- Foot of a welding robot arm; carries the swivel reducer and lets in cables and gas. Datum: swivel axis at floor level, x forward.
- Floor: four M10 bolts on a 220 mm square.
- Reducer output at z = 108: recess 40 mm wide, 1 deep; eleven M4 threads and a 5 mm pin on 57 mm. A 27 mm cable tube is pressed in on the axis.
- The turret's skirt, radius 100 to 114, turns at z = 110. Between radius 59 and 100 the room is free up to z = 131, outside the skirt up to z = 137.
- The turret's dog, 24° wide, radius 63 to 104, must stop at ±136° on two buffers, 30 × 20 × 25 mm, M5.
- Socket plate at x = -212: 178 × 126 mm, M4 at y = ±78, z = 12 and 118.
- Right side: M16 gas fitting, M6 earth stud, and a 25 mm hole with a snap-in plug for a 6 mm wall.
- Underside: bottom plate, 196 mm across, four M4 on 182 mm.
- Small holes: M4 under a rib for the harness's clip; M4 port in the roof at x = -99, y = -78, closed by a screw; 3 mm in front at z = 99, for the pin that masters the swivel.
- Loads: 300 N m tipping, 151 N m twist.
- 300 a year.

The base has to be a hollow, stiff box with a cable room, so I cast it in A356 on one sand core. At 300 a year a pattern pays and milling from solid doesn't.

A drum 248 mm across at the top stands between the four bolts, and a square box runs back from it to the socket plate. The tipping moment enters at the 57 mm screw circle and must reach the wall. A thin roof alone would flex, so eight ribs, 7 mm thick, run out under it from a hub ring. They end at z = 68 and leave the cable room below free.

The feet spread into the drum, and 300 N m asks only 1.4 kN of two bolts. A lug on the roof behind the axis backs both stop buffers, so each blow goes into the casting and not into the M5 screws. Walls draft by 1°. Only the foot, the rear face and the seats are machined.

CAD program (CadQuery, mm):

```python
"""Base."""

import math
import cadquery as cq

J1_RANGE = (-135, 135)   # degrees
STOCK = 2
DRAFT = 1
LEAD = 0.5
PLAY = 0.04
CAST_EDGE = 0.5                     # chamfer where a cut face runs out into a casting's skin within a hand's reach
ZERO_PIN, ZERO_DEPTH = 3, 5         # reamed hole for the pin by which the axis is mastered
OVERRUN = 1                         # degrees from the end of a range to its stop
PITCH = {4: 0.7, 5: 0.8, 6: 1}
CLEAR = {4: 4.5}
UNIT_SHAFT, UNIT_OUT_PCD, UNIT_OUT_N, UNIT_OUT_M = 35, 57, 12, 4   # the J1 reducer's input shaft and output threads
LOCATING_L = 6
PILOT_L, PILOT_EDGE, PIN_SLIDE = 0.9, 0.15, 0.5   # a pilot in the 1 mm recess of a unit's output, and its lead-in; radial freedom of the locating pin in its slot
DRUM_R, DRUM_H, DECK_Z, BASE_TOP = 124, 106.5, 102, 108
BOX_X, BOX_W, BOX_W_AT, BOX_H, BOX_STEP = -212, 92, 77, 132, (-163, -133)
FOOT, FOOT_R, FOOT_H, FOOT_TOP, ANCHOR, ANCHOR_SPOT = 110, 20, 15, 16.5, 11, 22
SPOT_ROUND = 1                      # on the rims of the anchors' spot faces
BASE_ROOF, BASE_OPENING, BOTTOM_D, BOTTOM_RECESS, BOTTOM_PCD = 97, 168, 196, 5, 182
J1_STOP_R = (64, 96)
DOG_ANGLE = 12
J1_BUFFER = (30, 20, 25)
RIB_Z, RIB_T, RIB_HUB, RIB_ANGLES, LINTEL_X = 68, 7, 41, range(-135, 180, 45), -86   # ribs under the roof, from a hub ring to the wall and to a lintel over the socket box
BASE_CLIP, J1_ZERO_Z = (70, 135), 99   # radius and angle of the harness's clip under a rib; zero hole
PLUG_AT, GAS_AT, EARTH_AT, PORT_AT = (-189, 50), (-150, 43), (-194, 94), (-99, -78)
TUBE_D = 27
PORT_D, EARTH_SPOT, PORT_SINK, BOX_WALL = 35, 14, 1, 7   # spot faces of the side ports, and how far they are sunk; the box's wall, of which they leave 6
CLIP_REACH = 8

O = [(0, 0)]
SIDES = (-1, 1)
LEAN = math.tan(math.radians(DRAFT))
POINT = math.tan(math.radians(70))   # of half a drill's point
SOCKET_PLATE_SCREWS = [(y, z) for y in (-78, 78) for z in (12, 118)]
J1_STOP_ANGLE, J1_STOP_MID = J1_RANGE[1] + OVERRUN + DOG_ANGLE, sum(J1_STOP_R) / 2
J1_LUG_TOP = DRUM_H + J1_BUFFER[1] + 1.5
FEET = [(a * FOOT, b * FOOT) for a in SIDES for b in SIDES]


def polar(r, degrees, centre=(0, 0)):
    return centre[0] + r * math.cos(math.radians(degrees)), centre[1] + r * math.sin(math.radians(degrees))


def ring_of(pcd, n, start=0):
    return [polar(pcd / 2, start + 360 * k / n) for k in range(n)]


def frame(at, out, x=(1, 0, 0)):
    """A place whose z points along out."""
    return cq.Location(cq.Plane(at, x, out))


def outline(plane, *corners):
    """A closed wire on a workplane through corners (x, y) or (x, y, radius)."""
    marks = []
    for k, c in enumerate(corners):
        p, a, b = (cq.Vector(q[0], q[1]) for q in (c, corners[k - 1], corners[(k + 1) % len(corners)]))
        if len(c) < 3 or not c[2]:
            marks.append((p,))
            continue
        u, v = (a - p).normalized(), (b - p).normalized()
        half = math.acos(u.dot(v)) / 2
        marks.append((p + u * (c[2] / math.tan(half)), p + (u + v).normalized() * (c[2] / math.sin(half) - c[2]), p + v * (c[2] / math.tan(half))))
    for k, m in enumerate(marks):
        plane = plane.lineTo(m[0].x, m[0].y) if k else plane.moveTo(m[0].x, m[0].y)
        if len(m) == 3:
            plane = plane.threePointArc((m[1].x, m[1].y), (m[2].x, m[2].y))
    return plane.close()


def spun(*points):
    """The solid of revolution of (radius, z) points about z."""
    return outline(cq.Workplane("XZ"), *points).revolve(360, (0, 0), (0, 1))


def post(d, a, b, points=O):
    """Round posts from height a up to b."""
    return cq.Workplane("XY", origin=(0, 0, a)).pushPoints(points).circle(d / 2).extrude(b - a)


def blended(a, b, radius):
    """Two cast bodies as one, with a fillet where they meet."""
    joint = a.union(b)
    shells = a.shells().vals() + b.shells().vals()

    def seam(e):
        point = cq.Vertex.makeVertex(*e.positionAt(0.37).toTuple())
        return e.Center().z > 0 and all(s.distance(point) < 1e-3 for s in shells)

    return joint.edges().filter(seam).fillet(radius)


def tapped(place, m, thread):
    """What a thread and its core hole take away."""
    r, depth = round(m - PITCH[m], 1) / 2, thread + 2 * PITCH[m]
    return spun((0, 1), (m / 2, 1), (m / 2, -thread), (r, -thread), (r, -depth), (0, -depth - r / POINT)).val().moved(place)


def box_half(z):
    """Half the socket box's width at a height; it narrows upward by the draft."""
    return BOX_W + (BOX_W_AT - z) * LEAN


def socket_box(inset, half):
    """The socket box, drawn from the side."""
    rear, floor = (BOX_X + 8, inset * 1.4) if inset else (BOX_X - STOCK, -STOCK)
    return outline(
        cq.Workplane("XZ", origin=(0, half, 0)),
        (rear, floor), (-60, floor), (-60, DECK_Z - inset),
        (BOX_STEP[1] - inset / 2, DECK_Z - inset, 20 + inset),
        (BOX_STEP[0] - inset / 2, BOX_H - inset, 20 - inset),
        (rear, BOX_H - inset),
    ).extrude(2 * half)


def round_top(box, radius, above):
    """Rounds the long upper edges of the socket box."""
    return box.edges().filter(lambda e: abs(e.Center().y) > 80 and min(e.startPoint().z, e.endPoint().z) > above).fillet(radius)


def foot():
    """A foot that points along x."""
    far = FOOT * math.sqrt(2)
    near, root = far / 2, 42
    tangent = math.degrees(math.acos((root - FOOT_R) / (far - near)))
    return (
        cq.Workplane("XY", origin=(0, 0, -STOCK))
        .moveTo(*polar(FOOT_R, -tangent, (far, 0)))
        .threePointArc((far + FOOT_R, 0), polar(FOOT_R, tangent, (far, 0)))
        .lineTo(*polar(root, tangent, (near, 0)))
        .threePointArc((near - root, 0), polar(root, -tangent, (near, 0)))
        .close()
        .extrude(FOOT_TOP + STOCK, taper=3)
        .faces(">Z").edges().fillet(3)
    )


def base_outside():
    drum = spun((0, -STOCK), (DRUM_R + DRUM_H * LEAN, -STOCK), (DRUM_R, DRUM_H, 5), (0, DRUM_H))
    section = [(s * box_half(z), z) for s in SIDES for z in (-3, 137)[::s]]
    box = socket_box(0, BOX_W + 5).intersect(cq.Workplane("YZ", origin=(BOX_X - 5, 0, 0)).polyline(section).close().extrude(5 - BOX_X))
    body = blended(drum, round_top(box, 13, DECK_Z - 1), 8)
    for x, y in FEET:
        body = blended(body, foot().rotate((0, 0, 0), (0, 0, 1), math.degrees(math.atan2(y, x))), 3)
    port = cq.Workplane("XY", origin=(*PORT_AT, DECK_Z - 6)).circle(7.5).extrude(DRUM_H + STOCK - DECK_Z + 6, taper=5)
    pad = spun((0, DRUM_H - 3), (49, DRUM_H - 3), (47, BASE_TOP + STOCK), (0, BASE_TOP + STOCK))   # pad for the J1 reducer
    corners = [polar(J1_BUFFER[2] - 5 + 5, s * (J1_STOP_ANGLE + 90), polar(r, s * J1_STOP_ANGLE)) for s in SIDES for r in (J1_STOP_R[0] - 2, J1_STOP_R[1] - 1)[::s]]
    lug = outline(cq.Workplane("XY", origin=(0, 0, DRUM_H)), *[(*p, 1) for p in corners]).extrude(J1_LUG_TOP - DRUM_H, taper=DRAFT)
    return body.union(port).union(pad).union(lug)


def base_ribs():
    """They carry the robot's tipping moment from the J1 output to the wall."""
    roof, half = BASE_ROOF + 2, RIB_T / 2
    side = [(half + 4, BASE_TOP, 0), (half + 4, roof, 0), (half, roof, 3), (half - (roof - RIB_Z) * LEAN, RIB_Z, 0)]

    def section(mid):
        return [(mid + s * u, z, r) for s in SIDES for u, z, r in side[::s]]

    ribs = spun(*section(RIB_HUB))
    rib = outline(cq.Workplane("YZ", origin=(RIB_HUB, 0, 0)), *section(0)).extrude(DRUM_R + 3 - RIB_HUB)
    for a in RIB_ANGLES:
        ribs = ribs.union(rib.rotate((0, 0, 0), (0, 0, 1), a))
    ribs = ribs.union(outline(cq.Workplane("YZ", origin=(LINTEL_X, 0, 0)), *section(0)).extrude(-RIB_HUB - LINTEL_X))
    ribs = ribs.union(outline(cq.Workplane("XZ", origin=(0, BOX_W, 0)), *section(LINTEL_X)).extrude(2 * BOX_W))
    length = BASE_TOP - RIB_Z
    boss = cq.Solid.makeCone(6.5, 6.5 - length * LEAN, length, cq.Vector(*CLIP_SCREW, BASE_TOP), cq.Vector(0, 0, -1))
    return ribs.union(boss)


def base_room():
    drum = spun((0, -20), (BASE_OPENING / 2, -20), (BASE_OPENING / 2, 13), (DRUM_R - 5, 13, 4), (DRUM_R - 6, BASE_ROOF + 2, 8), (0, BASE_ROOF + 2))
    box = round_top(socket_box(6, BOX_W - BOX_WALL), 7, DECK_Z - 8)
    socket = cq.Workplane("YZ", origin=(BOX_X - 20, 0, 66)).rect(140, 98).extrude(32).edges("|X").fillet(10)
    return drum.union(box).union(socket).cut(post(66, BASE_ROOF - STOCK, BASE_TOP)).cut(base_ribs())


def cut_output_seat(base):
    """The flange that sits on the J1 unit's output: its pilot centres it, and one pin in a radial slot clocks it."""
    pilot = (UNIT_SHAFT + 5 - PLAY) / 2
    pin, *holes = ring_of(UNIT_OUT_PCD, UNIT_OUT_N)
    land = spun((0, PILOT_L), (pilot - PILOT_EDGE, PILOT_L), (pilot, PILOT_L - PILOT_EDGE), (pilot, 0), (50, 0), (50, 4), (0, 4))
    slot_d, slot_depth = UNIT_OUT_M + 1 + PLAY / 2, LOCATING_L + 0.5
    slot = cq.Workplane("XY", origin=(*pin, BASE_TOP - slot_depth)).slot2D(slot_d + 2 * PIN_SLIDE, slot_d).extrude(slot_depth + 1)
    tube = TUBE_D / 2
    return (
        base.cut(land.translate((0, 0, BASE_TOP)))
        .cut(post(UNIT_SHAFT + 1.5, BASE_TOP - 2, BASE_TOP + PILOT_L))
        .cut(slot)
        .cut(post(68, BASE_ROOF - 4, BASE_ROOF))
        .cut(spun((0, BASE_ROOF), (tube + LEAD, BASE_ROOF), (tube, BASE_ROOF + LEAD), (tube, BASE_TOP), (0, BASE_TOP)))
        .cut(post(CLEAR[UNIT_OUT_M], BASE_ROOF - STOCK - 1, BASE_TOP + 1, holes))
    )


def cut_side_port(base, at, spot, hole=None):
    """A spot face on the socket box's side, its chamfer in the drafted skin, and its hole."""
    x, z = at
    seat = cq.Workplane("XZ", origin=(x, PORT_SINK - BOX_W, z))
    out = cq.Vector(0, *polar(1, 180 - DRAFT))
    rim = spot / 2 + 2 * CAST_EDGE
    mouth = cq.Solid.makeCone(rim, rim - 2.1 * CAST_EDGE, 2.1 * CAST_EDGE, cq.Vector(x, -box_half(z), z) + out * CAST_EDGE, out * -1)
    base = base.cut(seat.circle(spot / 2).extrude(4)).cut(mouth)
    if hole:
        base = base.cut(cq.Workplane("XZ", origin=(x, PORT_SINK - BOX_W + 10, z)).circle(hole / 2).extrude(11))
    return base


def make_base():
    base = base_outside().cut(base_room())
    base = base.intersect(cq.Workplane("XY").box(400, 400, 200, centered=(False, True, False)).translate((BOX_X, 0, 0)))
    rims = [e for f in base.faces("<Z or <X").vals() for e in f.outerWire().Edges()]
    base = base.newObject(rims).chamfer(CAST_EDGE)

    base = cut_output_seat(base)
    base = (
        base.cut(post(BOTTOM_D + 2, -1, BOTTOM_RECESS))
        .cut(post(ANCHOR_SPOT, FOOT_H, FOOT_H + 4, FEET))
        .cut(post(ANCHOR, -1, FOOT_H + 1, FEET))
        .cut(post(16, DRUM_H, DRUM_H + 4, [PORT_AT]))
    )
    base = cut_side_port(base, PLUG_AT, PORT_D, 25)
    base = cut_side_port(base, GAS_AT, PORT_D, 16.5)
    base = cut_side_port(base, EARTH_AT, EARTH_SPOT)

    for place, m, thread in THREADS:
        base = base.cut(tapped(place, m, thread))
    r = ZERO_PIN / 2
    zero = spun((0, 1), (r, 1), (r, -ZERO_DEPTH), (0, -ZERO_DEPTH - r / POINT))
    base = base.cut(zero.val().moved(frame((DRUM_R, 0, J1_ZERO_Z), (1, 0, 0), (0, 1, 0))))

    return (
        base.edges("%CIRCLE")
        .filter(lambda e: abs(e.radius() - ANCHOR_SPOT / 2) + abs(e.Center().z - FOOT_TOP) < 1e-3)
        .fillet(SPOT_ROUND)
    )


CLIP_SCREW = polar(BASE_CLIP[0] - 22 / 2 - CLIP_REACH, BASE_CLIP[1])   # where the screw of the P-clip stands
J1_BUFFERS = [
    cq.Location((0, 0, 0), (0, 0, 1), s * J1_STOP_ANGLE)
    * frame((J1_STOP_MID, s * J1_BUFFER[2], DRUM_H), (0, -s, 0), (s, 0, 0))
    * cq.Location((0, 0, 0), (1, 0, 0), -DRAFT)
    * cq.Location((0, J1_BUFFER[1] / 2 + 1, 0))
    for s in SIDES
]
THREADS = [
    *[(place, 5, 10) for place in J1_BUFFERS],
    (cq.Location((*PORT_AT, DRUM_H)), 4, 10),
    *[(frame((x, y, BOTTOM_RECESS), (0, 0, -1)), 4, 10) for x, y in ring_of(BOTTOM_PCD, 4, 45)],
    *[(frame((BOX_X, y, z), (-1, 0, 0), (0, -1, 0)), 4, 10) for y, z in SOCKET_PLATE_SCREWS],
    (frame((EARTH_AT[0], PORT_SINK - BOX_W, EARTH_AT[1]), (0, -1, 0)), 6, 11),
    (frame((*CLIP_SCREW, RIB_Z), (0, 0, -1)), 4, 8),
]

result = make_base()
```
